- Encloses a wet scrubbing roller so that suction can lift dirt from it.
- Datum: floor under the roller's axis, y rearward, z up.
- Roller: 64 mm across, 350 long, axis at z 32. Side arms stand at x ±190.
- Hangs under a steel web whose underside is at z 70, on four screws at x ±112, y −30 and 26.
- Two M6 spray nozzles come through at x ±88, y −35 and must wet the floor ahead of the roller.
- A hose cuff for a 31 mm spigot arrives from above at x −66, y 0, up to z 96.
- Behind the roller a grit box, 300 mm wide, fills y 40 to 72, z 11 to 42, and slides out to the right past a tyre. Its tray screws on at y 81, z 28.3, x ±45 and ±135. At x 161, y 49, in a tab that continues the box's top past its right end, a magnet 10 mm across and 6 high holds it to a like one in the hood.
- Litter up to 18 mm high must enter from the front. 2,000 a year.

A tunnel, a spigot, bosses and a roof over the grit box in one airtight piece means a moulding. ABS, 2.5 mm thick, takes water and detergent.

Behind the roller the tunnel is round, with a 35 mm radius, so it clears the bristles by 3 mm and the air stays fast. Ahead it is square, because a round wall would stand in the way of the spray. The front lip is at z 24, which lets 18 mm litter in with some room. A low opening behind lets grit fly into the box.

The roof over the box slopes down to the rear so that the box can pass the tyre. A rib at the left end stops the box, and a pocket at the right holds a magnet for it.

The tunnel's walls spread toward the floor, by 1.5° in front and 3° behind, so it leaves its core. Bosses 7 mm across take thread-forming screws. At 376 mm long it clears each arm by 2 mm.

The model, in CadQuery:

```python
"""Brush hood."""

import math
import cadquery as cq

Z = cq.Vector(0, 0, 1)
SIDES = (-1, 1)
CLEAR = {3: 3.4, 4: 4.5, 5: 5.5, 6: 6.6}  # clearance holes by thread
WALL = 3
THIN_WALL = 2.5
MAGNET_D = 10
MAGNET_H = 6
ROLLER_D = 64
ROLLER_Z = ROLLER_D / 2
ARM_X = 190
WEB_Z = 70
HOOD_R = 35
HOOD_LOW = 8
HOOD_ROOF = 42
HOOD_SPIGOT = 96
SPIGOT_D = 32
HOOD_FRONT, HOOD_DRAFT, HOOD_LIP = -42, 1.5, 24  # litter 18 high passes under the lip
HOOD_SCREWS = [(s * 112, y) for s in SIDES for y in (-30, 26)]
NOZZLES = [(s * 88, -35) for s in SIDES]
BOX_W = 300
BOX_Y = (40, 72)
BOX_LOW = 11
BOX_SILL = 28
BOX_PLAY = 0.3
BOX_MAGNET = (161, 49)
TROUGH_REAR = 87
TROUGH_SCREWS = [(90 * k - 135, 81) for k in range(4)]
TROUGH_Y, TROUGH_TOP = (BOX_Y[0] - BOX_PLAY, BOX_Y[1] + BOX_PLAY), BOX_SILL + BOX_PLAY
BIN_X = 66


def tan(degrees):
    return math.tan(math.radians(degrees))


def drill(points, z, d, depth=6):
    """Cutters for holes that reach depth to both sides of each point."""
    return cq.Workplane(origin=(0, 0, z - depth)).pushPoints(points).circle(d / 2).extrude(2 * depth)


def post(points, z, way, d, length, draft=1):
    """Moulded bosses or core pins: d across at their tips, growing along way."""
    cone = cq.Solid.makeCone(d / 2, d / 2 + length * tan(draft), length, cq.Vector(0, 0, 0), way)
    return cq.Workplane(origin=(0, 0, z)).pushPoints(points).eachpoint(lambda loc: cone.moved(loc), True)


def tub(plane, w, l, r, h, draft=1):
    """A rounded block that rises from plane and narrows by draft."""
    return cq.Workplane(plane).sketch().rect(w, l).vertices().fillet(r).finalize().extrude(h, taper=draft)


def slab(x, y, z):
    """The box between two values of each coordinate."""
    return cq.Workplane(origin=(x[0], y[0], z[0])).box(x[1] - x[0], y[1] - y[0], z[1] - z[0], centered=False)


def rib(a, b, way, t, h):
    """A rib from a to b that is t thick at its root and rises along way."""
    a, b = cq.Vector(*a), cq.Vector(*b)
    return tub(cq.Plane((a + b) * 0.5, b - a, way), (b - a).Length, t, 0.4, h, 0.6)


def hood_front(z):
    return HOOD_FRONT - (WEB_Z - z) * tan(HOOD_DRAFT)


def hood_arch(inset, half):
    """The hood's tunnel: round behind the roller, and square ahead of it, where the nozzles spray. Its walls spread toward the floor."""
    r, low, lean = HOOD_R + THIN_WALL - inset, HOOD_LOW - inset, math.radians(3)
    y, z, top = r * math.cos(lean), ROLLER_Z + r * math.sin(lean), ROLLER_Z + r
    middle = (math.pi / 2 + lean) / 2
    return (
        cq.Workplane("YZ", origin=(-half, 0, 0))
        .moveTo(0, top)
        .threePointArc((r * math.cos(middle), ROLLER_Z + r * math.sin(middle)), (y, z))
        .lineTo(y + (z - low) * math.tan(lean), low)
        .lineTo(hood_front(low) + inset, low)
        .lineTo(hood_front(top) + inset, top)
        .close()
        .extrude(2 * half)
        .edges("|X and >Z")
        .edges("<Y")
        .fillet(3.2 - inset)
    )


def box_bay(out, half):
    """All under the hood's roof behind the roller, grown by out. The roof slopes so that the debris box passes the tyre."""
    rear, knee = TROUGH_Y[1] + out * tan(22.5), HOOD_ROOF - TROUGH_TOP
    return (
        cq.Workplane("YZ", origin=(-half, 0, 0))
        .polyline([
            (20, 0),
            (TROUGH_REAR, 0),
            (TROUGH_REAR, TROUGH_TOP + out),
            (rear, TROUGH_TOP + out),
            (rear - knee, HOOD_ROOF + out),
            (20, HOOD_ROOF + out),
        ])
        .close()
        .extrude(2 * half)
    )


def spigot_bore(x, y, z):
    return post([(x, y)], z + 1, -Z, SPIGOT_D - 2 * WALL, 45, 0.7)


half = BOX_W / 2
roof = box_bay(THIN_WALL, half + THIN_WALL)
for x, y in TROUGH_SCREWS:
    roof = roof.union(rib((x, 24, TROUGH_TOP), (x, y - 2, TROUGH_TOP), Z, 2.1, 21))
stop = rib(
    (-half - 0.87, BOX_Y[0], HOOD_ROOF + 1), (-half - 0.87, BOX_Y[1], HOOD_ROOF + 1), -Z, THIN_WALL, HOOD_ROOF - BOX_LOW
).intersect(box_bay(1, ARM_X))
roof = (
    roof.union(post(TROUGH_SCREWS, TROUGH_TOP + 14.5, -Z, 7, 14))
    .cut(box_bay(0, ARM_X))
    .union(stop)  # the debris box stops here
    .union(tub(cq.Plane.XY((BOX_MAGNET[0] - 3, BOX_MAGNET[1], HOOD_ROOF)), 24, 18, 3, THIN_WALL))
    .union(post([BOX_MAGNET], HOOD_ROOF + MAGNET_H + 2, -Z, 14, MAGNET_H + 1))
)

hood = (
    hood_arch(0, ARM_X - 2)
    # Litter comes in through the first, and grit flies through the second into the debris box.
    .cut(slab((-ARM_X, ARM_X), (2 * HOOD_FRONT, 0), (0, HOOD_LIP)))
    .cut(tub(cq.Plane.XY((0, 35, 0)), BOX_W + 7, 50, 2, HOOD_ROOF))
    .union(roof)
    .union(post([(-BIN_X, 0)], HOOD_SPIGOT, -Z, SPIGOT_D - 1, 42, 0.7))
    .union(post(HOOD_SCREWS, WEB_Z, -Z, 7, 17))
    .cut(hood_arch(THIN_WALL, ARM_X))
    .union(post([p for p in HOOD_SCREWS if p[1] < 0], WEB_Z - 12.5, Z, 6.6, 11))
    .cut(spigot_bore(-BIN_X, 0, HOOD_SPIGOT))
    .cut(post(HOOD_SCREWS, WEB_Z - 10.8, Z, 2.55, 12, 0.6))
    .cut(post(TROUGH_SCREWS, TROUGH_TOP + 12.5, -Z, 2.55, 13, 0.6))
    .cut(drill(NOZZLES, WEB_Z, CLEAR[6]))
    .cut(drill([BOX_MAGNET], HOOD_ROOF, MAGNET_D + 0.1, MAGNET_H))
)

result = hood
```
